Design the middle member of a universal joint that carries a tilting test table. Its two shafts cross at right angles in one point, the datum.

- Four taper roller bearings, 50 mm bore and 20 mm wide. Each inner ring's back lies 86 mm from the datum and faces it.
- A lip seal for a 60 mm shaft runs just inside each bearing, from 73 to 81 mm.
- The bearing blocks' inner faces are 70 mm from the datum.
- A sensor magnet with an M8 × 10 stud may go in any shaft end.
- Loads: 35 kN radially at each bearing, reversing, and up to 53 kN along a shaft.
- Swing: ±30° about one axis and ±45° about the other, for thousands of hours.
- One per machine, twelve a year.

Both axes must meet in a point and the load reverses, so I make hub and shafts in one piece, with no press fits to work loose. Twelve a year don't repay a forging die. The blank is flame-cut from quenched and tempered 42CrMo4 plate, with square arms that are then turned one by one.

The hub is 92 mm across and 65 mm thick, which leaves 24 mm to each block. Its inner corners have 11 mm radii.

Each arm is 60 mm where the seal runs, then steps down at 86 mm to a ground 50.03 mm journal, a tight fit for the inner ring. The step takes the thrust. The arm's root is 50 mm from the bearing's middle: 35 kN × 50 mm / 21,200 mm³ = 83 MPa in bending.

That sum leaves out the notch. In a plain corner, with the 0.4 mm that a turning tool leaves, the root would see about 2.5 × 83 = 210 MPa, too near the 240 MPa or so that this steel endures in reversal. So each root has a 2.4 mm radius, which brings the peak down to about 2 × 83 = 170 MPa. It is a common nose radius of turning inserts, and just fits on the hub's face, which stands out 2.5 mm beside the arm. Each journal's step has a 0.8 mm radius, which clears the inner ring's 1 mm corner.

All four ends are tapped M8, 13 mm deep, so any of them can take a magnet.

CAD program (OpenSCAD, mm):

```openscad
// Cross.

$fn = 96;
eps = 0.01;

PIVOT_BEARING = [50, 80, 20];  // 32010: bore, outside diameter, width
JOURNAL_D = PIVOT_BEARING[0];
JOURNAL_FIT = 0.03;
SEAL_D = 60;
CONE_Z = 16;  // the inner ring's back, from the block's inner face
CUP_Z = CONE_Z + PIVOT_BEARING[2];
LEAD_IN = 1;  // chamfer on bores, spigots and shaft ends
CENTRE_GAP = 140;
CROSS_HUB = 92;
CROSS_T = 65;
CROSS_R = 11;
// against fatigue: the hub's face has room for 2.5 at an arm's root, and the inner ring's corner is 1
ROOT_R = 2.4;
STEP_R = 0.8;
// in the journals' ends, for the encoders' magnets
MAGNET_THREAD = 8;
MAGNET_DEPTH = 13;
MAGNET_PITCH = 1.25;
MAGNET_CORE = 6.8;
QUARTERS = [0, 90, 180, 270];

CROSS_END = CENTRE_GAP / 2 + CUP_Z;

// Blind tapped hole down from z = 0, drilled three pitches deeper than its thread.
module tapped(d, core, pitch, depth) {
    translate([0, 0, -depth])
        cylinder(d = d, h = depth + eps);
    translate([0, 0, -depth - 3 * pitch])
        cylinder(d = core, h = depth + 3 * pitch + eps);
}

// Inner fillet between a face at z and a shaft of diameter d above it, as (radius, z).
function root(d, z, r) =
    [for (i = [0 : $fn / 4])
        let (a = 270 - i * 360 / $fn)
        [d / 2 + r + r * cos(a), z + r + r * sin(a)]];

// Seal land and bearing seat at the end of a shaft between blocks this far apart, as (radius, z).
function journal(gap) =
    let (shoulder = gap / 2 + CONE_Z, end = gap / 2 + CUP_Z, seat = JOURNAL_D + JOURNAL_FIT)
    concat(
        [[SEAL_D / 2, shoulder - 3 * LEAD_IN], [SEAL_D / 2 - LEAD_IN, shoulder]],
        root(seat, shoulder, STEP_R),
        [[seat / 2, end - LEAD_IN], [seat / 2 - LEAD_IN, end]]
    );

module arm() {
    sunk = CROSS_HUB / 2 - 1;  // the arm starts inside the hub
    difference() {
        rotate_extrude()
            polygon(concat(
                [[0, sunk], [SEAL_D / 2 + ROOT_R, sunk]],
                root(SEAL_D, CROSS_HUB / 2, ROOT_R),
                journal(CENTRE_GAP),
                [[0, CROSS_END]]
            ));
        translate([0, 0, CROSS_END])
            tapped(MAGNET_THREAD, MAGNET_CORE, MAGNET_PITCH, MAGNET_DEPTH);
    }
}

module hub() {
    linear_extrude(height = CROSS_T, center = true)
        offset(r = -CROSS_R) offset(delta = CROSS_R) {
            square([CROSS_HUB, CROSS_T], center = true);
            square([CROSS_T, CROSS_HUB], center = true);
        }
}

module cross_piece() {
    union() {
        hub();
        for (a = QUARTERS)
            rotate([0, 0, a]) rotate([0, 90, 0]) arm();
    }
}

cross_piece();
```
